- One layer of the magnet rotor in an eight-pole motor; 450,000 a year.
- The stack is 45 mm long and turns at 2,100 rpm in a stator bore of 62 mm.
- Shaft seat 26.025 mm, with one groove 5 mm wide and 2 mm deep.
- Eight block magnets, 18 mm wide and 4 mm thick, are glued in along the stack.
- The stack passes 12 Nm to the shaft at peak.
- The sheets must be lined up on pins while they are stacked.

The magnets' field stands nearly still in the rotor, so iron loss is small here and 0.5 mm M400-50A will do. At this volume a progressive die makes pockets, bore and blank.

The sheet is 61 mm across, which leaves an air gap of 0.5 mm. Each pocket gives its magnet 0.05 mm for glue on both faces, and runs on past both ends as an air barrier. Outside the pocket a bridge of about 0.6 mm remains. It short-circuits part of the magnet's field, so I keep it about as thin as 0.5 mm sheet can be blanked.

The 26 mm bore presses on the shaft by 0.025 mm. A tab 4.9 mm wide enters the groove and carries the torque without counting on the press: 12 Nm at 12 mm radius is 1,000 N, or 11 N a sheet. Four 4 mm holes between the poles take the stacking pins.

CAD program (FreeCAD, mm):

```python
"""Rotor sheet."""

import math

import FreeCAD as App
import Part
from FreeCAD import Vector

SHEET = 0.5
STATOR_BORE = 62
AIR_GAP = 0.5
POLES, MAGNET_W, MAGNET_T, MAGNET_IN, GLUE_GAP = 8, 18, 4, 24.3, 0.05
ROTOR_SEAT_D = 26
STACK_KEY_W, STACK_KEY_DEPTH, STACK_KEY_PLAY = 5, 2, 0.1  # a tab of each rotor sheet runs in this groove of the shaft


def polar(radius, angle):
    return radius * math.cos(math.radians(angle)), radius * math.sin(math.radians(angle))


ROTOR_HOLE_D, ROTOR_HOLE_PCD = 4, 37
ROTOR_HOLES = [polar(ROTOR_HOLE_PCD / 2, 180 / POLES + 90 * k) for k in range(4)]


def round_corners(shape, radius):
    """Fillet the upright edges of a prism."""
    return shape.makeFillet(radius, [e for e in shape.Edges if e.BoundBox.ZLength > SHEET / 2])


def magnet_pocket():
    """The pocket for the magnet on +x, with an air barrier at each end."""
    inner, outer, half = MAGNET_IN - GLUE_GAP, MAGNET_IN + MAGNET_T + GLUE_GAP, MAGNET_W / 2 + GLUE_GAP
    side = [(inner, half + 0.3), (outer, half + 0.8)]
    points = [Vector(x, -y, 0) for x, y in side] + [Vector(x, y, 0) for x, y in side[::-1]]
    pocket = Part.Face(Part.makePolygon(points + points[:1])).extrude(Vector(0, 0, SHEET))
    return round_corners(pocket, 0.4)


def rotor_bore():
    """With the tab that carries the torque, on +y."""
    width, depth = STACK_KEY_W - STACK_KEY_PLAY, STACK_KEY_DEPTH - 0.3
    tab = Part.makeBox(width, 2 * depth, SHEET, Vector(-width / 2, ROTOR_SEAT_D / 2 - depth, 0))
    return Part.makeCylinder(ROTOR_SEAT_D / 2, SHEET).cut(round_corners(tab, 0.3))


def rotor_sheet():
    sheet = Part.makeCylinder(STATOR_BORE / 2 - AIR_GAP, SHEET)
    sheet = sheet.cut(rotor_bore())
    pocket = magnet_pocket()
    for k in range(POLES):
        sheet = sheet.cut(pocket.rotated(Vector(0, 0, 0), Vector(0, 0, 1), k * 360 / POLES))
    for x, y in ROTOR_HOLES:
        sheet = sheet.cut(Part.makeCylinder(ROTOR_HOLE_D / 2, SHEET, Vector(x, y, 0)))  # for the stacking pins
    return sheet


result = rotor_sheet()
Part.show(result)
```
